A floor-cleaning robot carries its battery in a pocket that opens downward, and this door closes it. Take the middle of the pocket's mouth, on the robot's flat underside, as datum, with x along the pack and z up. The mouth is 137 mm by 39.8 mm. The pack, 135 x 38 mm and 0.42 kg, must rest 3 mm above the underside, and foam presses on it from above. The body offers solid points with faces at z 4.6, at (±54, −27.3) and (±54, 26.3), and its rim will be recessed to suit the door. Nothing may stand below the underside, which passes 9 mm over the floor. Allow ten times the pack's weight, 41 N, for a hard set-down. Owners may replace the battery with a screwdriver. 30,000 a year.

The door must be flush, carry the pack and open with a common tool. I mould it in ABS as a 2 mm plate of 141 x 43.8 mm, which overlaps the mouth by 2 mm all round.

Four ears reach out to the body's solid points. Each has a raised boss that meets the face at z 4.6, and a recess 2.6 mm deep that sinks a pan-head screw while leaving 2 mm of plastic under the head.

Four ribs, 1.4 mm thick, rise 1 mm above the plate and set the pack at z 3. If they share the 41 N evenly, the moment at mid-length is 20.5 x 54 − 10.25 x (50 + 17) = 420 N mm. The section modulus is 43.8 x 2²/6 = 29 mm³, so the stress is 14 MPa, well within ABS.

The screw rows lie 27.3 and 26.3 mm from the middle, so the door fits only one way round.

The part in OpenSCAD (millimetres):

```openscad
// Battery door. Its origin is the robot's centre, on the floor; the middle of the pocket's mouth, the brief's datum, lies at (0, 92.3, 9).

$fn = 96;
eps = 0.01;

WALL = 2;
DRAFT = 0.75;
BOSS_D = 9.2;
CLEAR_D = 3.3;
CUP_D = 6.2;
BELLY_Z = 9;
PACK_Z = BELLY_Z + 3;
POCKET = [-68, 68, 72.9, 111.7];
DOOR_SCREWS = [[54, 65], [54, 118.6]];
DOOR_CUP_Z = 13.6;

// Places of the right half, and their mirror images.
function both(points) = [for (p = points, side = [1, -1]) [side * p[0], p[1]]];

module rect(x0, x1, y0, y1, r = 0, grow = 0) {
    inset = r - grow;
    offset(r = r)
        translate([x0 + inset, y0 + inset])
            square([x1 - x0 - 2 * inset, y1 - y0 - 2 * inset]);
}

// A screw boss, d across at its free end.
module boss(top, root, d = BOSS_D) {
    h = top - root;
    translate([0, 0, root])
        cylinder(h = h, d1 = d + 2 * h * tan(DRAFT), d2 = d);
}

// A round cored hole, d across at z0, narrowing toward z1.
module cup(d, z0, z1) {
    translate([0, 0, z0 - eps])
        cylinder(h = z1 - z0 + eps,
                 d1 = d + 2 * eps * tan(DRAFT),
                 d2 = d - 2 * (z1 - z0) * tan(DRAFT));
}

module door_plan() {
    rect(POCKET[0], POCKET[1], POCKET[2], POCKET[3], 4, 2.5);
    for (p = both(DOOR_SCREWS))
        hull() {
            translate(p) circle(5);
            translate([p[0], p[1] + (p[1] < 90 ? 8 : -8)]) circle(5);
        }
}

module door() {
    difference() {
        union() {
            translate([0, 0, BELLY_Z])
                linear_extrude(WALL) door_plan();
            for (p = both(DOOR_SCREWS))
                translate(p) boss(DOOR_CUP_Z, BELLY_Z + 1);
            // the pack lies on these
            for (x = [-50, -17, 17, 50])
                translate([x - 0.7, POCKET[2] + 1, BELLY_Z + 1])
                    cube([1.4, POCKET[3] - POCKET[2] - 2, PACK_Z - BELLY_Z - 1]);
        }
        for (p = both(DOOR_SCREWS))
            translate(p) {
                cup(CUP_D, BELLY_Z, DOOR_CUP_Z - WALL);
                cylinder(h = 20, d = CLEAR_D);
            }
    }
}

door();
```
